- Moving frame that joins four voice coils to a backlit parts tray.
- Datum: centre of the underside.
- Below: rubber mounts with M3 threads at (±58, ±50); round each, a coil spring of 13.5 mm outside diameter pushes up against the carrier; spring anchors, M3, at (±41, ±56.5).
- Above: a tray rim, 180 x 128 mm, lies 6 mm up. M3 screws come down through it at (±84, ±58).
- The rim has a recess of 158 x 106 mm, corners 7 mm. In it lies a 3 mm translucent floor, its underside 15 mm up. The carrier must press it upward through a foam gasket, 2 mm when squeezed.
- Light from below must reach a visible floor of 149 x 97 mm.
- The coils give 4 N each, 6 N at peak, and shake it by up to ±1 mm; the tray holds 0.5 kg.
- Indoors; 120 a year.

Small coil forces ask for a light frame, and the light needs a free middle. The carrier is milled from 6061 as a 6 mm plate with a 150 x 98 mm window, just larger than the visible floor.

A collar rises round the window to 13 mm, which is the floor's underside less the squeezed gasket. It measures 157.4 x 105.4 mm, so it enters the rim's recess with 0.3 mm of play each side. Its wall is 3.7 mm thick.

The coil mounts lie almost under the window's long edges. Round bosses of 7.5 mm radius reach into the window there and give each screw, and the 13.5 mm spring below it, a full seat. They shade about 6 mm of the floor's edge. The collar is cut by 8 mm bores above them, so that the M3 heads sit down on the plate.

Rim screws and spring anchors share one kind of hole, an M3 thread right through the 6 mm plate outside the collar.

The model, in build123d:

```python
"""Tray carrier."""

import math
from build123d import *

CLEAR = {2.5: 2.9, 3: 3.4, 4: 4.5, 5: 5.5, 6: 6.6, 8: 9}  # clearance holes
TRAY_W, TRAY_D, TRAY_R = 180, 128, 3
COILS = [(x, y) for y in (-50, 50) for x in (-58, 58)]
ANCHORS = [(x, y) for y in (-56.5, 56.5) for x in (-41, 41)]
CARRIER_Z, CARRIER_T, CARRIER_WINDOW, CARRIER_BOSS, HEAD_ROOM = 71, 6, (150, 98, 6), 7.5, 8  # window and bosses
RIM_Z = CARRIER_Z + CARRIER_T
REBATE, REBATE_H, FLOOR_T, FLOOR_PLAY = (158, 106, 7), 12, 3, 0.3
GASKET_SET = 2
FLOOR_Z = RIM_Z + REBATE_H - FLOOR_T
RIM_SCREWS = [(x, y) for x in (-84, 84) for y in (-58, 58)]
DOWN = (Align.CENTER, Align.CENTER, Align.MAX)


def drill(d, deep):
    Cylinder(d / 2, deep, align=DOWN, mode=Mode.SUBTRACT)


FLOOR = (REBATE[0] - 2 * FLOOR_PLAY, REBATE[1] - 2 * FLOOR_PLAY, REBATE[2] - FLOOR_PLAY)
CARRIER_H = FLOOR_Z - GASKET_SET - CARRIER_Z

with BuildPart() as carrier:
    with BuildSketch():
        RectangleRounded(TRAY_W, TRAY_D, TRAY_R)
    extrude(amount=CARRIER_T)
    with BuildSketch(Plane.XY.offset(CARRIER_T)):  # the collar presses the floor into the rim, through the gasket
        RectangleRounded(*FLOOR)
        RectangleRounded(*CARRIER_WINDOW, mode=Mode.SUBTRACT)
    extrude(amount=CARRIER_H - CARRIER_T)
    with BuildSketch() as window:
        RectangleRounded(*CARRIER_WINDOW)
        with Locations(*COILS):
            Circle(CARRIER_BOSS, mode=Mode.SUBTRACT)
        fillet([v for v in window.vertices() if any(abs(math.dist((v.X, v.Y), c) - CARRIER_BOSS) < 0.01 for c in COILS)], 3.2)
    extrude(amount=CARRIER_T, mode=Mode.SUBTRACT)
    with Locations(*[(x, y, CARRIER_H) for x, y in COILS]):
        drill(HEAD_ROOM, CARRIER_H - CARRIER_T)
        drill(CLEAR[3], CARRIER_H)
    with Locations(*[(x, y, CARRIER_T) for x, y in RIM_SCREWS + ANCHORS]):
        drill(3, CARRIER_T)

result = carrier.part
```
